A control board is mounted flat against the inside of a steel side wall, and its front edge is exposed whenever the front cover is off. We want a backing piece between wall and board that also shields that edge from hands and tools.

Datum: the lower front screw hole on the wall's inner face; y rearward, z up, x into the housing.
- Three M4 screws come through the wall at (y 0, z 0), (0, 180) and (72, 85). They hold 10 mm standoffs, which will stand on your part.
- The board is 1.6 mm thick and covers y -10 to 82, z -10 to 190.
- Another M4 screw pokes 1.5 mm through the wall at y 53, z 147.
- The wall's front edge is at y -25.

The screws reach 6 mm past the wall, and the standoffs need at least 4 mm of thread. 1,500 a year.

The screws decide the thickness: with 6 mm past the wall and 4 mm needed in the standoffs, I have 2 mm at most. I take 1.5 mm DC01 sheet, which leaves 4.5 mm of thread.

The plate reaches past the board on all four sides, from y -16 to 84 and from z -22 to 197. At the front it turns up into a lip along its full height. The board's outer face lies 1.5 + 10 + 1.6 = 13.1 mm from the wall, and the lip reaches 15.5 mm, so the edge is covered by 2.4 mm. Between lip and board 4.5 mm stay free.

Three 4.5 mm holes pass the standoff screws, which clamp the piece, so it needs no fixing of its own. An 8 mm hole clears the stray screw end, which would otherwise hold the plate off the wall.

One laser-cut blank and a single fold make it, and it is powder coated.

CAD program (build123d, mm):

```python
"""Board base. Lies between the left side and the standoffs; its lip guards the board's front edge.

The brief's datum lies at (-288, 34, 265) here; the axes run the same way.
"""

import math
from build123d import *

LEFT = (-1, 0, 0)
CUT = Mode.SUBTRACT


def polar(radius, angle, centre=(0, 0)):
    return (centre[0] + radius * math.cos(math.radians(angle)), centre[1] + radius * math.sin(math.radians(angle)))


def heading(a, b):
    return math.degrees(math.atan2(b[1] - a[1], b[0] - a[0])) % 360


FRAME_T = 4
SIDE_X = 292
WING_SCREWS = [(87, 113), (87, 412)]
BOARD_SCREWS = [(34, 445), (34, 265), (106, 350)]
BASE_T, BASE_LIP, BASE_Y, BASE_Z = 1.5, 14, (18, 118), (243, 462)
BOARD_FOOT = FRAME_T + BASE_T - SIDE_X


def outline(*corners):
    """A face through corners (x, y) or (x, y, radius)."""
    points, ends, edges = [Vector(*c[:2]) for c in corners], [], []
    for k, corner in enumerate(corners):
        here = points[k]
        if len(corner) < 3 or not corner[2]:
            ends.append((here, None, here))
            continue
        back, on = (points[k - 1] - here).normalized(), (points[(k + 1) % len(points)] - here).normalized()
        half = math.radians(back.get_angle(on)) / 2
        run = corner[2] / math.tan(half)
        ends.append((here + back * run, here + (back + on).normalized() * corner[2] * (1 / math.sin(half) - 1), here + on * run))
    for k, (first, middle, last) in enumerate(ends):
        if (first - ends[k - 1][2]).length > 1e-6:
            edges.append(Edge.make_line(ends[k - 1][2], first))
        if middle is not None:
            edges.append(Edge.make_three_point_arc(first, middle, last))
    face = Face(Wire(edges))
    return face if face.normal_at().Z > 0 else -face


def sheet_side(line, t, hand, radius):
    """The corners of the left (hand 1) or right side of a sheet that is bent along its middle line."""
    ways = [heading(a, b) for a, b in zip(line, line[1:])]
    corners = [polar(t / 2, ways[0] + 90 * hand, line[0])]
    for point, before, after in zip(line[1:], ways, ways[1:]):
        turn = (after - before + 180) % 360 - 180
        corners.append((*polar(t / 2 / math.cos(math.radians(turn / 2)), before + turn / 2 + 90 * hand, point), radius if turn * hand > 0 else radius + t))
    return corners + [polar(t / 2, ways[-1] + 90 * hand, line[-1])]


def folded(t, *line, radius=None):
    """The section of a bent sheet; the inside radius is one thickness unless given."""
    return outline(*sheet_side(line, t, 1, radius or t), *sheet_side(line, t, -1, radius or t)[::-1])


def drill(d, depth, way, *points):
    """Holes in the piece in hand, from each point along way."""
    add([Solid.make_cylinder(d / 2, depth, Plane(p, z_dir=way)) for p in points], mode=CUT)


x, y = BOARD_FOOT - BASE_T / 2, BASE_Y[0] + BASE_T / 2
with BuildPart() as base:
    with BuildSketch(Plane.XY.offset(BASE_Z[0])):
        add(folded(BASE_T, (x, BASE_Y[1]), (x, y), (BOARD_FOOT + BASE_LIP, y)))
    extrude(amount=BASE_Z[1] - BASE_Z[0])
    drill(4.5, BASE_T, LEFT, *[(BOARD_FOOT, *p) for p in BOARD_SCREWS])
    drill(8, BASE_T, LEFT, (BOARD_FOOT, *WING_SCREWS[1]))

result = base.part
```
